At the shoulder of a clean-room robot arm, this pulley drives the elbow. The belt is AT3, 9 mm wide; the elbow's pulley has 51 teeth and must turn twice as fast. Peak torque is 13.5 N m, with no play when reversing.

Heights are from the top of the bearing below, whose inner ring is 28.8 mm across at the rim; its outer ring must stay free. The shaft has a 25 mm journal, 18 mm high, with a locknut above. A key 6 mm wide and 16 mm long, round at both ends, stands 1.5 mm out of it. The belt runs from 6.3 to 15.3 mm.

A 6 mm stop pin must hang from the pulley, 29.5 mm from the axis in line with the key, and ends 2.9 mm below the datum.

The fitter guides the slack belt on from above, through a 102 mm opening that must also pass over the pulley. 250 a year.

Twice 51 gives 102 teeth, a pitch diameter of 97.4 mm. At the peak the belt pulls 13.5 / 0.0487 = 277 N. The pulley is turned from 6061-T6, its grooves are milled, and it is then hard anodised, because belt teeth would wear bare aluminium into dust. The bore, the keyway and the pin's hole are masked: a layer of 0.04 mm would narrow the bore from 25.02 to 24.98 mm, too tight for the journal. The grooves have the flanks of the belt's tooth, which leaves no gap to cross on reversal.

The belt goes on from above, so the only lip is below: 99 mm across, small enough for the 102 mm opening. The top edge has a 1 mm chamfer as a lead-in.

Below, a boss of 28 mm, 1 mm high, touches the bearing's inner ring alone. The hub is 36 mm across and 18 mm high, so the locknut clamps it solid. The broached keyway fixes the angle; carrying the whole torque, it would see 1,080 N / 15 mm² = 72 MPa. Its floor lies 14.2 mm from the axis and the boss ends at 14 mm, so the broach cuts the boss open across the keyway's 6 mm; a boss of 28.5 mm would end at 14.25 mm and leave a skin of 0.05 mm that can flake off over the bearing. The disc is 10.5 mm thick and holds the stop pin in a hole reamed to 5.98 mm.

CAD program (CadQuery, mm):

```python
"""Shoulder pulley. Its lip is below and its top edge is a lead-in, so the slack belt drops onto it in full view."""

import math
import cadquery as cq

BEARINGS = {"608": (8, 22, 7), "7001": (12, 28, 8), "71804": (20, 32, 7), "6805": (25, 37, 7), "71810": (50, 65, 7), "71813": (65, 85, 10)}
PLAY = 0.04  # of a pilot; half of it is added to the bore, over the journal
GRIP, LIGHT_GRIP = 0.02, 0.01  # of a pressed ring or dowel, and of a journal or a thin dowel
LEAD_IN = 0.5


def tight(d):
    """The reamer for the hole that keeps a dowel."""
    return round(d - (GRIP if d > 3 else LIGHT_GRIP), 2)


JOURNAL_D = 25
JOURNAL_L = 25
KEY_W = 6
KEYWAY_DEPTH = 1.7
KEYWAY_TO = JOURNAL_D / 2 + KEYWAY_DEPTH
ADAPTER_HUB = 36
FLANGE_SEAT = 3.5
FLANGE_T = 5
FLANGE_Z = 720
INNER_Z = FLANGE_Z + FLANGE_T
PULLEY_LIP = 1.5
STOP_R = 29.5
STOP_PIN_D = 6
BELT_PITCH = 3
BELT_W = 9
CORD_DEPTH = 0.2
BELT_FLOAT = 0.2
TOOTH_H, TOOTH_TIP, TOOTH_FLANK, GROOVE_W = 1.1, 1.5, 25, 1.5
TOOTH_ROOT = TOOTH_TIP + 2 * TOOTH_H * math.tan(math.radians(TOOTH_FLANK))
SHOULDER_TEETH = 102
INNER_TEETH_Z = INNER_Z + 12
INNER_BELT_Z = INNER_TEETH_Z - BELT_FLOAT


def pulley_d(teeth):
    return teeth * BELT_PITCH / math.pi - 2 * CORD_DEPTH


FLANGE_TOP = FLANGE_SEAT + BEARINGS["6805"][2]


def groove_r(teeth):
    """The centre of a belt groove's round bottom, from which its flanks run along the tooth's."""
    flank_angle = math.radians(TOOTH_FLANK)
    tip = math.sqrt((pulley_d(teeth) / 2) ** 2 - (TOOTH_ROOT / 2) ** 2) - TOOTH_H
    return tip + (GROOVE_W / math.cos(flank_angle) - TOOTH_TIP) / 2 / math.tan(flank_angle)


def belt_grooves(teeth, z):
    flank_angle = math.radians(TOOTH_FLANK)
    x, y = -GROOVE_W / 2 * math.sin(flank_angle), GROOVE_W / 2 * math.cos(flank_angle)
    dx, dy = 1.6 * math.cos(flank_angle), 1.6 * math.sin(flank_angle)
    groove = (
        cq.Workplane("XY")
        .moveTo(x, y)
        .threePointArc((-GROOVE_W / 2, 0), (x, -y))
        .lineTo(x + dx, -y - dy)
        .lineTo(x + dx, y + dy)
        .close()
        .extrude(BELT_W)
        .val()
    )
    return (
        cq.Workplane("XY", origin=(0, 0, z))
        .polarArray(groove_r(teeth), 0, 360, teeth)
        .eachpoint(lambda loc: groove.moved(loc), useLocalCoordinates=True)
    )


SHOULDER_PULLEY_Z = FLANGE_Z + FLANGE_TOP
SHOULDER_FACE_Z = INNER_BELT_Z - BELT_FLOAT - SHOULDER_PULLEY_Z
SHOULDER_HUB_H = JOURNAL_L - BEARINGS["6805"][2]
SHOULDER_LIP_Z, SHOULDER_RIM = SHOULDER_FACE_Z - PULLEY_LIP, SHOULDER_FACE_Z + BELT_W

bore_r = (JOURNAL_D + PLAY / 2) / 2
hub_r = ADAPTER_HUB / 2
lip_r = 99 / 2
belt_r = pulley_d(SHOULDER_TEETH) / 2
SHOULDER_PULLEY_PROFILE = [  # the boss of 28 ends inside the keyway's floor, so the broach cuts it open and leaves no skin
    (bore_r, 0.3), (bore_r + 0.3, 0), (14, 0), (14, 1),
    (hub_r - LEAD_IN, 1), (hub_r, 1 + LEAD_IN), (hub_r, SHOULDER_LIP_Z),
    (lip_r - 0.3, SHOULDER_LIP_Z), (lip_r, SHOULDER_LIP_Z + 0.3), (lip_r, SHOULDER_FACE_Z),
    (belt_r, SHOULDER_FACE_Z), (belt_r, SHOULDER_RIM - 1), (belt_r - 1, SHOULDER_RIM), (hub_r, SHOULDER_RIM),
    (hub_r, SHOULDER_HUB_H - LEAD_IN), (hub_r - LEAD_IN, SHOULDER_HUB_H),
    (bore_r + LEAD_IN, SHOULDER_HUB_H), (bore_r, SHOULDER_HUB_H - LEAD_IN),
]

keyway = cq.Workplane("XY").box(KEYWAY_TO, KEY_W, SHOULDER_HUB_H, centered=(False, True, False))
stop_hole = (
    cq.Workplane("XY", origin=(STOP_R, 0, SHOULDER_LIP_Z))
    .circle(tight(STOP_PIN_D) / 2)
    .extrude(SHOULDER_RIM - SHOULDER_LIP_Z)
)

result = (
    cq.Workplane("XZ")
    .polyline(SHOULDER_PULLEY_PROFILE)
    .close()
    .revolve(360, (0, 0, 0), (0, 1, 0))
    .cut(belt_grooves(SHOULDER_TEETH, SHOULDER_FACE_Z))
    .cut(keyway)
    .cut(stop_hole)
)
```
